Design the piece that holds up the flight controller's shelf on a spraying drone. The shelf and its electronics weigh 0.2 kg and float on four soft silicone balls, so that rotor vibration at 61 to 94 Hz stays out of the sensors. Your piece joins those balls to the airframe and must itself be stiff.

From the centre of the hub:
- Four posts, 8 mm across and tapped M4 on top, stand at ±66 mm in both directions.
- The balls sit at ±54 mm in both directions. Each is 15 mm across. Its 8 mm neck buttons into a 2 mm plate, with a 12 mm lip below.
- A plug's pull loop stands 74 mm from the centre on one side; stay inside that all round.

It is outdoors, in drifting spray. Forty a year.

The balls' necks settle the thickness: they button into 2 mm. At 0.2 kg the load is slight, so a flat frame of 6061-T6 is enough. It is laser cut in one pass with all its holes, then anodised against the spray.

The outside is 146 square, which puts 7 mm of plate beyond each post's centre and stays 1 mm inside the limit. The sides are bands 15 wide, and the middle is open to save weight.

A plain square window would reach 58 from the centre and swallow the balls' places at 54. So its corners are cut off by 30, which leaves a gusset under each ball with more than 11 mm between its hole and the window. The gussets also brace the frame's corners.

Post and ball are 17 apart on the diagonal, so an M4 button head clears the ball by over 5.

The model, in CadQuery:

```python
"""Avionics carrier."""

import cadquery as cq

THREAD = {3: (0.5, 2.5, 3.4), 4: (0.7, 3.3, 4.5), 5: (0.8, 4.2, 5.5), 6: (1, 5, 6.6), 8: (1.25, 6.8, 9), 10: (1.5, 8.5, 11)}
POST_XY = 66
POST_LUG_R = 7
CARRIER_W, CARRIER_T, CARRIER_BAND, CARRIER_GUSSET = 2 * (POST_XY + POST_LUG_R), 2, 15, 30  # a frame on the posts, under the shelf
ISOLATOR_XY = 54
ISOLATOR_NECK = 8


def clear(d):
    return THREAD[d][2]


POSTS, ISOLATORS = ([(sx * xy, sy * xy) for sx in (-1, 1) for sy in (-1, 1)] for xy in (POST_XY, ISOLATOR_XY))


def carrier():
    window = (
        cq.Workplane("XY")
        .rect(CARRIER_W - 2 * CARRIER_BAND, CARRIER_W - 2 * CARRIER_BAND)
        .extrude(CARRIER_T)
        .edges("|Z")
        .chamfer(CARRIER_GUSSET)
        .edges("|Z")
        .fillet(POST_LUG_R)
    )
    return (
        cq.Workplane("XY")
        .rect(CARRIER_W, CARRIER_W)
        .extrude(CARRIER_T)
        .edges("|Z")
        .fillet(POST_LUG_R)
        .cut(window)
        .faces(">Z")
        .workplane(origin=(0, 0, 0))
        .pushPoints(POSTS)
        .hole(clear(4))
        .pushPoints(ISOLATORS)
        .hole(ISOLATOR_NECK)
    )


result = carrier()
```
